Each tooth of a servo motor's stator carries a coil, wound beforehand on a former that insulates it from the iron.
- Tooth: 12 mm wide, 70 long along the shaft, pushed in from the former's inner end
- Radial room: from the tooth's shoe, 42 from the motor's axis, to the yoke, 52.5
- Twelve teeth at 30°; each coil may fill half of each slot
- An insulating sheet, 0.25 thick, lies between the former and the iron at both ends; between neighbouring coils lie two, one to each coil
- 23 turns of 1.2 mm wire
- Room beyond each end of the stack: 10
- Class F; dipped in resin and baked at 140 °C; coil ends soldered close by
- 240,000 a year

Thin walls, class F heat and 240,000 pieces a year lead to injection moulding in PPS with 40% glass.

The former is 9.9 mm high. That leaves 0.3 mm at each end: 0.25 for the sheet and 0.05 to slide. Walls and flanges are 1 mm thick, so 7.9 mm remains between the flanges, room for six wires side by side; 23 turns go on in five layers.

The flanges follow the slot's 15° sides, 21.8 mm wide at the shoe and 26.7 at the yoke. They are 88 mm long, 9 beyond the stack at each end, and hold the end turns.

The opening is 12.4 × 71 mm where the tooth enters, and narrows by 0.1 mm a side. This draft releases the core and guides the tooth. Two slides form the winding room, so the flanges thin toward their edges by 0.6°.

The model, in FreeCAD:

```python
"""Bobbin. z runs out along the tooth from the inner end, 42.3 from the motor's axis; y runs along the shaft. The flanges thin toward their edges, for draft."""

import math
import FreeCAD as App
import Part
from FreeCAD import Vector

DRAFT = 1
STACK_L = 70
TEETH = 12
TOOTH_W = 12
SHOE_AT = 42
YOKE_AT = 52.5
LINER_T = 0.25
BOBBIN_PLAY, BOBBIN_WALL, BOBBIN_OVER, BOBBIN_DRAFT = LINER_T + 0.05, 1, 9, 0.6
BOBBIN_AT = SHOE_AT + BOBBIN_PLAY
BOBBIN_H = YOKE_AT - BOBBIN_PLAY - BOBBIN_AT
BOBBIN_BORE = (TOOTH_W + 0.4, STACK_L + 1)
SLOT_SLOPE = math.tan(math.pi / TEETH)


def lean(depth, angle):
    return abs(depth) * math.tan(math.radians(angle))


def outline(points):
    """A closed wire through the points."""
    return Part.makePolygon(points + points[:1])


def slot_half(height):
    """Half the width that a coil may take, that far up its bobbin."""
    return (BOBBIN_AT + height) * SLOT_SLOPE - LINER_T / math.cos(math.pi / TEETH)


def flange(points):
    """Extrudes an outline of (x, z) points over the bobbin's length."""
    wire = outline([Vector(x, -BOBBIN_L / 2, z) for x, z in points])
    return Part.Face(wire).extrude(Vector(0, BOBBIN_L, 0))


def bore_outline(z):
    """The bore's rectangle at height z: it narrows as it goes up."""
    x, y = (size / 2 - lean(z, BOBBIN_DRAFT) for size in BOBBIN_BORE)
    return outline([Vector(-x, -y, z), Vector(x, -y, z), Vector(x, y, z), Vector(-x, y, z)])


BOBBIN_L = STACK_L + 2 * BOBBIN_OVER
BOBBIN_TUBE = (BOBBIN_BORE[0] + 2 * BOBBIN_WALL, BOBBIN_BORE[1] + 2 * BOBBIN_WALL)

low, high = slot_half(0) - 0.2, slot_half(BOBBIN_H - BOBBIN_WALL) - 0.1
thin = [BOBBIN_WALL - lean(w, BOBBIN_DRAFT) for w in (low, high)]
inner = flange([(-low, 0), (low, 0), (low, thin[0]), (0, BOBBIN_WALL), (-low, thin[0])])
outer = flange([(-high, BOBBIN_H), (-high, BOBBIN_H - thin[1]), (0, BOBBIN_H - BOBBIN_WALL), (high, BOBBIN_H - thin[1]), (high, BOBBIN_H)])

x, y = BOBBIN_TUBE[0] / 2, BOBBIN_TUBE[1] / 2
peak = y + lean(x, DRAFT)
tube = Part.Face(outline([
    Vector(x, y, 0), Vector(0, peak, 0), Vector(-x, y, 0),
    Vector(-x, -y, 0), Vector(0, -peak, 0), Vector(x, -y, 0),
])).extrude(Vector(0, 0, BOBBIN_H))
corners = [e for e in tube.Edges if e.BoundBox.ZLength > BOBBIN_H / 2 and abs(e.CenterOfMass.x) > x / 2]
tube = tube.makeFillet(1, corners)

bore = Part.makeLoft([bore_outline(0), bore_outline(BOBBIN_H)], True, True)

result = tube.multiFuse([inner, outer]).removeSplitter().cut(bore).removeSplitter()
Part.show(result)
```
